Our robot's face is a white panel set into its round body, and it carries both eyes. Datum: the middle of the face, on the body's axis.

The body is a vertical cylinder, R250 outside, 3 mm thick. It has an upright opening with round ends, 330 mm wide and 608 high. Behind this lies a backing frame, its outer face at R247, which reaches 20 mm inward from the opening's edge. A grey line of that frame should stay visible round the face.

The eyes are aluminium barrels, Ø108, with their axes pointing straight ahead 125 mm up and 89 mm to either side. Each is saddled onto R250 and has M4 threads 49.5 mm above and below its axis, square to the surface. Through the face behind each eye go a camera holder's spigot, 21 x 17 mm, 15 mm above the axis, and a small lamp plug, 36 mm outward from it. Make 200 a year.

The panel continues the body's cylinder, so it is R250 and 3 mm thick like the wall round it, and then rests on the frame at R247. ABS sheet, cut flat on a router and bent hot over a form, gives that without a mould, and bonds to the frame with solvent. A laser would melt the edges and give off hydrogen cyanide. White paint finishes it.

Its outline, seen from the front, is the opening drawn in by 8 mm all round: 314 x 592 mm. Before bending, the flat sheet is 337 mm wide. The 8 mm shows as the grey line, and 12 mm of panel still lies on the frame for the bond.

Each eye hides four holes. Two of Ø4.5 take the M4 screws from inside, so no head shows in front. A window of 21.8 x 17.6 mm fits the camera holder's spigot with a little play for adhesive. A Ø10 hole passes the lamp lead. All of them are cut square to the surface where they sit, about 21° round from the middle for the eyes, so that screws and spigot go in straight.

CAD program (FreeCAD, mm):

```python
"""Face panel."""

import FreeCAD as App
import Part
from FreeCAD import Vector
from math import asin, cos, degrees, pi, radians, sin, sqrt, tan

BODY_R = 250
SKIN = 3                    # ABS sheet, bent hot over a form
OVAL_W = 330
OVAL_H = 608
OVAL_Z = 804
OVAL_SEAM = 8
EYE_Y, EYE_Z, EYE_D, EYE_BORE, EYE_FRONT = 89, 929, 108, 90, 266
EYE_RIM = 6
LENS_T = 3
EYE_SCREW_Z = (EYE_D + EYE_BORE) / 4
EYE_ANGLE = degrees(asin(EYE_Y / BODY_R))
EYE_PLUG = 36
LAMP_LEAD_D = 10
LENS_SEAT = EYE_RIM - LENS_T - 0.5
CAMERA_TILT, CAMERA_GAP, CAMERA_RISE = 20, 6, 4     # it looks ahead and down; its face lies so far behind the lens and above the eye's axis
MOUNT_SPIGOT = (21, 17)
CAMERA_X = CAMERA_GAP - EYE_FRONT - LENS_SEAT
CAMERA_HOLE_Z = EYE_Z + CAMERA_RISE + (-CAMERA_X - (BODY_R - SKIN / 2) * cos(radians(EYE_ANGLE))) * tan(radians(CAMERA_TILT))      # where the plug crosses the face
CLEAR = {3: 3.4, 4: 4.5, 5: 5.5, 6: 6.6, 8: 9}      # ISO 273, medium


def line(a, b):
    return Part.LineSegment(a, b).toShape()


def arc(y, z, r, start, end):
    """An arc in the YZ plane, angles in degrees from +y."""
    points = [Vector(0, y + r * cos(radians(a)), z + r * sin(radians(a))) for a in (start, (start + end) / 2, end)]
    return Part.Arc(*points).toShape()


def oval(grow):
    """The face's outline, grown all round."""
    r = OVAL_W / 2 + grow
    z = OVAL_H / 2 + grow - r
    return [
        arc(0, z, r, 0, 180),
        line(Vector(0, -r, z), Vector(0, -r, -z)),
        arc(0, -z, r, 180, 360),
        line(Vector(0, r, -z), Vector(0, r, z)),
    ]


def rounded_rectangle(width, height, r, z):
    y, h = width / 2, height / 2
    return [
        arc(y - r, z + h - r, r, 0, 90),
        line(Vector(0, y - r, z + h), Vector(0, r - y, z + h)),
        arc(r - y, z + h - r, r, 90, 180),
        line(Vector(0, -y, z + h - r), Vector(0, -y, z - h + r)),
        arc(r - y, z - h + r, r, 180, 270),
        line(Vector(0, r - y, z - h), Vector(0, y - r, z - h)),
        arc(y - r, z - h + r, r, 270, 360),
        line(Vector(0, y, z - h + r), Vector(0, y, z + h - r)),
    ]


def circle(r, z):
    points = [Vector(0, r * cos(a), z + r * sin(a)) for a in (0, pi / 2, pi)]
    return [Part.Circle(*points).toShape()]


def section(outline, x):
    """The outline, laid on the body's cylinder and seen from its axis on the plane at x."""
    def project(p):
        return Vector(x, x * p.y / sqrt(BODY_R ** 2 - p.y ** 2), p.z)

    edges = []
    for edge in outline:
        first, last = edge.ParameterRange
        if isinstance(edge.Curve, (Part.Line, Part.LineSegment)):
            edges.append(line(project(edge.valueAt(first)), project(edge.valueAt(last))))
        else:
            steps = 80
            parameters = [i / steps for i in range(steps + 1)]
            points = [project(edge.Curve.value(first + (last - first) * t)) for t in parameters]
            curve = Part.BSplineCurve()
            curve.interpolate(Points=points, Parameters=parameters)
            edges.append(curve.toShape())
    return Part.Wire(edges)


def radial_cutter(outline, angle):
    """A solid through the skin whose walls stand square to the cylinder."""
    loft = Part.makeLoft([section(outline, 180), section(outline, BODY_R + 10)], True, True)
    # flat walls become true planes
    shell = Part.Shell([Part.Face(f.OuterWire) if f.findPlane() else f for f in loft.Faces])
    shell.sewShape()
    return Part.Solid(shell).rotated(Vector(0, 0, 0), Vector(0, 0, 1), angle)


def make_face_panel():
    holes = []
    eye_z = EYE_Z - OVAL_Z
    for side in (1, -1):
        angle = 180 + side * EYE_ANGLE
        holes.append(radial_cutter(rounded_rectangle(MOUNT_SPIGOT[0] + 0.8, MOUNT_SPIGOT[1] + 0.6, 2, CAMERA_HOLE_Z - OVAL_Z), angle))
        for z in (EYE_SCREW_Z, -EYE_SCREW_Z):
            holes.append(radial_cutter(circle(CLEAR[4] / 2, eye_z + z), angle))
        lead_angle = 180 + side * degrees(asin((EYE_Y + EYE_PLUG) / BODY_R))
        holes.append(radial_cutter(circle(LAMP_LEAD_D / 2, eye_z), lead_angle))

    base = Vector(0, 0, -OVAL_H)
    panel = Part.makeCylinder(BODY_R, 2 * OVAL_H, base).cut(Part.makeCylinder(BODY_R - SKIN, 2 * OVAL_H, base))
    panel = panel.common(radial_cutter(oval(-OVAL_SEAM), 180))
    for hole in holes:
        panel = panel.cut(hole)
    return panel


result = make_face_panel()
Part.show(result)
```
